This is the stiff back of a padded cuff that holds the lower shin in a walking exoskeleton; the machine needs one a leg, 100 a year. The datum is the middle of the pad's flat outboard side, with x inboard and y forward. The pad is 56 mm high, and its outside follows straight lines through (88, -50), (22, -50), (0, -24), (0, 24) and (22, 50), rounded to 26 mm at the last four. Outboard, a bracket's flat foot, 26 mm wide and 14 mm high, takes two M4 screws at y = ±7. A strap is anchored behind the shin at (44, -50) and its toothed partner in front at about (10, 36), each on a 5 mm post. The leg can push the cuff fore or aft with 340 N. Bare edges must not cut the pad or the hand.

Strap and pad are soft, so the shell alone brings 340 N to the bracket. Taken at the rear strap post, 44 mm inboard, that is 15 N·m at the seat. A sheet 52 mm high and 3.04 mm thick, less one screw hole, then sees 15,000 / 73 = 205 MPa. 6061, which yields at about 275 MPa, would leave too little margin, so I take 7075.

I cut the blank flat with all its holes and roll three bends to the pad's own curve, 26 mm inside. They are gentle for this hard alloy. Between them the seat stays flat over 29 mm, so the 26 mm foot bears fully.

The shell is not symmetrical. It reaches 58 mm inboard behind the shin, 14 mm past the strap's post, but in front it stops just after the other post, so the leg can be laid in.

At 52 mm it is 2 mm shorter than the pad at top and bottom. The ends have 12 mm corners, and the edges are tumbled.

The part in CadQuery (millimetres):

```python
"""Low shell."""

import math
import cadquery as cq

CLEAR = {2.5: 2.9, 3: 3.4, 4: 4.5, 5: 5.5, 6: 6.6, 8: 9}
LOW_SCREW_Y = 7
SHELL_T = 3.04
LOW_CUFF = {
    "path": [(80, 12), (88, -50, 30), (22, -50, 26), (0, -24, 26), (0, 24, 26), (22, 50, 26), (104, 50, 36), (104, -20)],
    "pad_w": 56,
    "buckle_at": 50,
}
Z = cq.Vector(0, 0, 1)


def reach(path, k):
    """How far the arc at a corner of a path runs along the lines beside it."""
    before, corner, after = [cq.Vector(*p[:2]) for p in path[k - 1:k + 2]]
    return path[k][2] / math.tan((before - corner).getAngle(after - corner) / 2)


def beside(path, out):
    """The path that runs `out` to the left of another."""
    at = [cq.Vector(*p[:2]) for p in path]
    lefts = [Z.cross((b - a).normalized()) for a, b in zip(at, at[1:])]
    moved = [p + (m + n) * (out / (1 + m.dot(n))) for p, m, n in zip(at, [lefts[0], *lefts], [*lefts, lefts[-1]])]
    return [(q.x, q.y) for q in moved]


def on_flat(path, flat, share=0.5):
    a, b = cq.Vector(*path[flat][:2]), cq.Vector(*path[flat + 1][:2])
    way = (b - a).normalized()
    start, end = a + way * reach(path, flat), b - way * reach(path, flat + 1)
    point = start + (end - start) * share
    return point.x, point.y


POST_HOLE = 5.1


def anchor_spot(cuff):
    return min(cuff["buckle_at"], on_flat(cuff["path"], 1)[0]), cuff["path"][1][1]


def make_low_shell():
    path = LOW_CUFF["path"]
    x, y = anchor_spot(LOW_CUFF)
    bends = path[2:5]
    inner = [(x + 14, y), *(p[:2] for p in bends), on_flat(path, 4, 1)]
    outer = beside(inner, SHELL_T)

    # the band, with its bends rounded inside and out
    shell = cq.Workplane("XY").polyline(inner + outer[::-1]).close().extrude((LOW_CUFF["pad_w"] - 4) / 2, both=True)
    for (_, _, radius), a, b in zip(bends, inner[1:], outer[1:]):
        shell = shell.edges(cq.selectors.NearestToPointSelector((*a, 0))).fillet(radius)
        shell = shell.edges(cq.selectors.NearestToPointSelector((*b, 0))).fillet(radius + SHELL_T)

    # rounded corners at both ends
    shell = shell.faces(">X or >Y").edges("not |Z").fillet(12)

    # strap post holes
    shell = shell.cut(cq.Workplane("XZ", origin=(x, y, 0)).circle(POST_HOLE / 2).extrude(2 * SHELL_T, both=True))
    along = cq.Vector(*path[5][:2]) - cq.Vector(*path[4][:2])
    slant = cq.Plane(origin=(*on_flat(path, 4), 0), xDir=(0, 0, 1), normal=Z.cross(along))
    shell = shell.cut(cq.Workplane(slant).circle(POST_HOLE / 2).extrude(2 * SHELL_T, both=True))

    # screw holes
    screws = (
        cq.Workplane("YZ")
        .pushPoints([(-LOW_SCREW_Y, 0), (LOW_SCREW_Y, 0)])
        .circle(CLEAR[4] / 2)
        .extrude(2 * SHELL_T, both=True)
    )
    return shell.cut(screws)


result = make_low_shell()
```
